Side wall of a rack for 13 film frames. Millimetres: x from the front, y from the centreline, z from the base.
- Wall y 181 to 193, 390 long, 182 high.
- Frames 380 over flats, 1.5 thick; seats every 10 from z 32; 60 N.
- Bridge and bars at y 181: M4 at x 166/224, z 175 and 166/178/370/382, z 19; 3 mm dowels at 171.5, z 175 and 172/376, z 19.
- Covers 3 thick, underside z 166, edge y 188.5, x 88–140.5 and 249.5–385; clamped from above by M5 set screws at x 97/352, y 186.
- Rear stop 111 x 128, back y 188.5, centre x 332.5, z 95; M3 at ±49.5, ±50.
- 3 mm retainer wire pivots at x 39, y 188; arms z 8.7/182, ends z 28.7/168; 2.3 mm spring z 159–168; drops 3.3; catches 8.5° outward, 49.4° inward.
- 5 mm stacking pins, 5 proud, x 158/324; markers x 10, z 45 to 145.
- 600 a year; rinsed; 15 to 60 °C.

Thirteen slots at an exact pitch, with dowel sockets that must agree with them, point to milling from 6061-T6 plate, with all of these cut in one set-up. Anodising protects it from rinse water.

The slots are 9.75 deep, giving a frame 0.75 mm of play on this side and leaving 2.25 mm of wall. At 6 mm high they leave 4 mm ribs; the mouths flare by 1 mm above and below to lead frames in.

The first 88 mm is cut back 7.5 mm at top and bottom, so the wire's lower arm can drop 3.3 mm and still stay above the base. Notches 3.2 wide in that lower edge hold the arm at its two angles. The upper hole narrows from 3.1 to 2.5 mm, and that step ends the wire's drop.

The stop's seat is 7.5 deep and closed at the rear, so frame push lands on a wall instead of the M3 screws. Closed grooves trap the covers. Pockets save mass, and their rounded corners suit a cutter.

CAD program (FreeCAD, mm):

```python
"""Near plate. Origin under the front edge, in the middle of the thickness; the slots face +y."""

import math
import FreeCAD as App
import Part
from FreeCAD import Vector

FRAME_D = 400
FRAME_FLATS = 380
LENGTH, WIDTH, HEIGHT = 390, 386, 182
PLATE_T = 12
STEP_X, STEP_H, STEP_R = 88, 7.5, 2
MID_X = LENGTH / 2
SPAN = WIDTH - 2 * PLATE_T
PLATE_Y = (WIDTH - PLATE_T) / 2
SLOTS, SLOT_PITCH, FIRST_SEAT = 13, 10, 32
SLOT_H, SLOT_END, SIDE_PLAY = 6, 277, 1.5
FLARE, FLARE_L = 1, 5  # lead-in at each mouth
SLOT_DEPTH = (FRAME_FLATS + SIDE_PLAY - SPAN) / 2
SLOT_Z = [FIRST_SEAT + SLOT_H / 2 + i * SLOT_PITCH for i in range(SLOTS)]
MID_Z = SLOT_Z[SLOTS // 2]
CLEAR_D = {3: 3.6, 4: 4.5}  # M3 is coarse, so that the acetal stops can grow when warm
CBORE_D = {3: 6.5, 4: 8}
CBORE_DEPTH = {3: 3, 4: 4.5}
BODY_M = 4
SLIP = 0.02
REAM_STOCK, REAM_ROOM = 0.2, 0.5  # a reamed seat is drilled this much smaller and deeper
PIN_X, PIN_D, PIN_L, PIN_PROUD = (158, 324), 5, 12, 5
PIN_SEAT = PIN_D - 0.01
SOCKET_D, SOCKET_DEPTH = 6, 6.5  # for the pins of the cassette below
BUTTON_X, BUTTON_Z = 10, SLOT_Z[1::2]
SPIGOT_D, SPIGOT_L, BOND = 7.9, 1.1, 0.1  # bonded into a blind seat, so that the slot's floor stays whole
BAR_X, BAR_Z, BAR_SCREW_PITCH = (172, 376), 19, 12
WIRE_D = 3
WIRE_X, WIRE_Y, WIRE_ARM, WIRE_LOW, WIRE_TOP, PARK_ANGLE = 39, 188, 45.5, 8.7, 182, -8.5
WIRE_R = 1.5 * WIRE_D
TOP_TIP = 14
WIRE_HOLE = 3.1
LOW_HOLE_DEPTH = 22
STROKE, SPRING_HOLE, SPRING_Z = 3.3, 2.5, 159  # the upper tip lands on the rim of the spring's hole
TOP_HOLE_DEPTH = HEIGHT - STEP_H - (WIRE_TOP - TOP_TIP - STROKE)
RIM_GAP = 0.5  # to the locked upright; the largest frame, 400.5, takes it up
LOCK_ANGLE = math.degrees(math.asin(WIRE_Y / (WIRE_ARM + WIRE_D / 2 + RIM_GAP + FRAME_D / 2)))
CATCH_W, CATCH_LAND, BEND_ROOM_D = 3.2, 0.7, 6.5
CATCH_DEPTH, BEND_ROOM_DEPTH = WIRE_LOW + WIRE_D / 2 - STEP_H, WIRE_LOW + WIRE_R - STEP_H
HINGE = Vector(WIRE_X, PLATE_Y - WIRE_Y, 0)
CATCH_WALL_L = (WIDTH / 2 - WIRE_Y - CATCH_W / 2 - CATCH_LAND) / math.tan(math.radians(-PARK_ANGLE))
CATCHES = [(HINGE, PARK_ANGLE, WIRE_ARM, CATCH_DEPTH), (HINGE, LOCK_ANGLE, PLATE_T, CATCH_DEPTH),
           *[(HINGE, angle, WIRE_R - CATCH_W / 2, CATCH_DEPTH + 1) for angle in (PARK_ANGLE, LOCK_ANGLE)],
           (Vector(WIRE_X + CATCH_WALL_L + CATCH_W / 2, -PLATE_T / 2, 0), 0, CATCH_W, CATCH_DEPTH)]
STOP_M = 3
STOP_X = 332.5
STOP_SCREW_PITCH = (99, 100)
STOP_L = 111
SEAT_X, SEAT_H, SEAT_DEPTH = 272, 130, 7.5  # recess whose rear wall takes the frames' push on the stop
SEAT_END = STOP_X + STOP_L / 2
POCKETS = [(69, 21, 40, 14), (126, BAR_Z, 64, 18), (sum(BAR_X) / 2, BAR_Z, 176, 18), (STOP_X, MID_Z, 80, 116)]
POCKET_R = 5.5
DECK_Z = 169  # top of the covers and of the bridge's floor
BRIDGE_W = 108
BEAM_PITCH = 58
BEAM_SCREW_Z = 175
COVER_T = 3
COVER_GAP = 0.5
GROOVE_H, GROOVE_DEPTH, GROOVE_END = 3.4, 8, 385  # closed at both ends, so the covers are trapped
GRUB_X, GRUB_Y = (97, 352), 186
GRUB_M = 5
GRUB_MOUTH = 6
COVER_Z = DECK_Z - COVER_T
FRONT_END, REAR_START = MID_X - BRIDGE_W / 2 - COVER_GAP, MID_X + BRIDGE_W / 2 + COVER_GAP
GROOVES = [(STEP_X, FRONT_END), (REAR_START, GROOVE_END)]
BODY_SCREWS = [(MID_X + s * BEAM_PITCH / 2, BEAM_SCREW_Z) for s in (-1, 1)]
BODY_SCREWS += [(x + s * BAR_SCREW_PITCH / 2, BAR_Z) for x in BAR_X for s in (-1, 1)]
STOP_SCREWS = [(STOP_X + s * STOP_SCREW_PITCH[0] / 2, MID_Z + t * STOP_SCREW_PITCH[1] / 2) for s in (-1, 1) for t in (-1, 1)]
DOWEL_D = 3
DOWEL_SOCKET = 4.5
BRIDGE_DOWEL_X = -23.5
DOWELS = [(MID_X + BRIDGE_DOWEL_X, BEAM_SCREW_Z), *[(x, BAR_Z) for x in BAR_X]]
UP, DOWN = Vector(0, 0, 1), Vector(0, 0, -1)


def stepped_hole(place, axis, d, depth, mouth_d, mouth_depth):
    """A hole with a wider mouth; both depths count from the place."""
    hole = Part.makeCylinder(d / 2, depth, place, axis)
    return hole.fuse(Part.makeCylinder(mouth_d / 2, mouth_depth, place, axis))


def pin_seat(place, axis, d, bore, depth):
    """A blind hole for a pin of diameter d, drilled and then reamed to the bore."""
    return stepped_hole(place, axis, d - REAM_STOCK, depth + REAM_ROOM, bore, depth)


def plate_outline():
    points = [(0, STEP_H), (STEP_X, STEP_H), (STEP_X, 0), (LENGTH, 0), (LENGTH, HEIGHT), (STEP_X, HEIGHT),
              (STEP_X, HEIGHT - STEP_H), (0, HEIGHT - STEP_H), (0, STEP_H)]
    return Part.Face(Part.makePolygon([Vector(x, y, 0) for x, y in points]))


def frame_slot(y):
    """A frame slot with its flared mouth at x = 0."""
    half, end = SLOT_H / 2, SLOT_END - SLOT_H / 2
    points = [(end, half), (FLARE_L, half), (0, half + FLARE), (0, -half - FLARE), (FLARE_L, -half), (end, -half)]
    points = [Vector(x, y + dy, 0) for x, dy in points]
    tip = Part.Arc(points[-1], Vector(SLOT_END, y, 0), points[0]).toShape()
    wire = Part.Wire(Part.makePolygon(points).Edges + [tip])
    return Part.Face(wire).extrude(Vector(0, 0, SLOT_DEPTH))


def round_slot(start, end, width, depth):
    """A slot with round ends, centred on start and end."""
    along = (end - start).normalize() * (width / 2)
    side = Vector(-along.y, along.x, 0)
    curves = [Part.LineSegment(start - side, end - side), Part.Arc(end - side, end + along, end + side),
              Part.LineSegment(end + side, start + side), Part.Arc(start + side, start - along, start - side)]
    return Part.Face(Part.Wire([c.toShape() for c in curves])).extrude(Vector(0, 0, depth))


def pocket(x, y, length, height, depth):
    """A pocket with rounded corners, centred on x, y."""
    box = Part.makeBox(length, height, depth, Vector(x - length / 2, y - height / 2, 0))
    return box.makeFillet(POCKET_R, [e for e in box.Edges if e.BoundBox.ZLength > depth / 2])


# The plate lies on its inner face, with its height along y, until both faces are done
plate = plate_outline().extrude(Vector(0, 0, PLATE_T))
plate = plate.makeFillet(STEP_R, [e for e in plate.Edges if abs(e.CenterOfMass.x - STEP_X) < 0.01
                                  and STEP_H - 0.01 < e.CenterOfMass.y < HEIGHT - STEP_H + 0.01])

# Frame slots with flared mouths, and pockets
plate = plate.cut([frame_slot(z) for z in SLOT_Z])
plate = plate.cut([pocket(x, z, length, height, SLOT_DEPTH) for x, z, length, height in POCKETS])

# Seat of the rear stop
plate = plate.cut(pocket((SEAT_X + SEAT_END) / 2, MID_Z, SEAT_END - SEAT_X, SEAT_H, SEAT_DEPTH))

# Grooves for the covers
groove_z = COVER_Z + GROOVE_H / 2
plate = plate.cut([round_slot(Vector(start, groove_z, 0), Vector(end, groove_z, 0), GROOVE_H, GROOVE_DEPTH)
                   for start, end in GROOVES])

# Sockets for the dowels
plate = plate.cut([pin_seat(Vector(x, z, 0), UP, DOWEL_D, DOWEL_D + SLIP, DOWEL_SOCKET) for x, z in DOWELS])

# Outer face: screws and buttons
for m, places in (BODY_M, BODY_SCREWS), (STOP_M, STOP_SCREWS):
    plate = plate.cut([stepped_hole(Vector(x, z, PLATE_T), DOWN, CLEAR_D[m], PLATE_T, CBORE_D[m], CBORE_DEPTH[m])
                       for x, z in places])
plate = plate.cut([Part.makeCylinder((SPIGOT_D + BOND) / 2, SPIGOT_L + BOND, Vector(BUTTON_X, z, PLATE_T), DOWN)
                   for z in BUTTON_Z])

# Stand the plate up, with its inner face towards +y
plate = plate.removeSplitter()
plate.Placement = App.Placement(Vector(0, PLATE_T / 2, 0), App.Rotation(Vector(1, 0, 0), 90))

# Top edge: stacking pins, set screws, upper tip of the retainer
plate = plate.cut([pin_seat(Vector(x, 0, HEIGHT), DOWN, PIN_D, PIN_SEAT, PIN_L - PIN_PROUD) for x in PIN_X])
for x in GRUB_X:
    place = Vector(x, PLATE_Y - GRUB_Y, HEIGHT)
    hole = Part.makeCylinder(GRUB_M / 2, HEIGHT - DECK_Z, place, DOWN)
    mouth = Part.makeCone(GRUB_MOUTH / 2, GRUB_M / 2, (GRUB_MOUTH - GRUB_M) / 2, place, DOWN)
    plate = plate.cut(hole.fuse(mouth))
plate = plate.cut(stepped_hole(HINGE + Vector(0, 0, HEIGHT - STEP_H), DOWN,
                               SPRING_HOLE, HEIGHT - STEP_H - SPRING_Z, WIRE_HOLE, TOP_HOLE_DEPTH))

# Bottom edge: stacking sockets, lower tip of the retainer, its two catches
plate = plate.cut([Part.makeCylinder(SOCKET_D / 2, SOCKET_DEPTH, Vector(x, 0, 0), UP) for x in PIN_X])
plate = plate.cut(stepped_hole(HINGE + Vector(0, 0, STEP_H), UP,
                               WIRE_HOLE, LOW_HOLE_DEPTH, BEND_ROOM_D, BEND_ROOM_DEPTH))
for start, angle, length, depth in CATCHES:
    a = math.radians(angle)
    end = start + Vector(math.cos(a), math.sin(a), 0) * length
    plate = plate.cut(round_slot(start, end, CATCH_W, STEP_H + depth))

result = plate.removeSplitter()
Part.show(result)
```
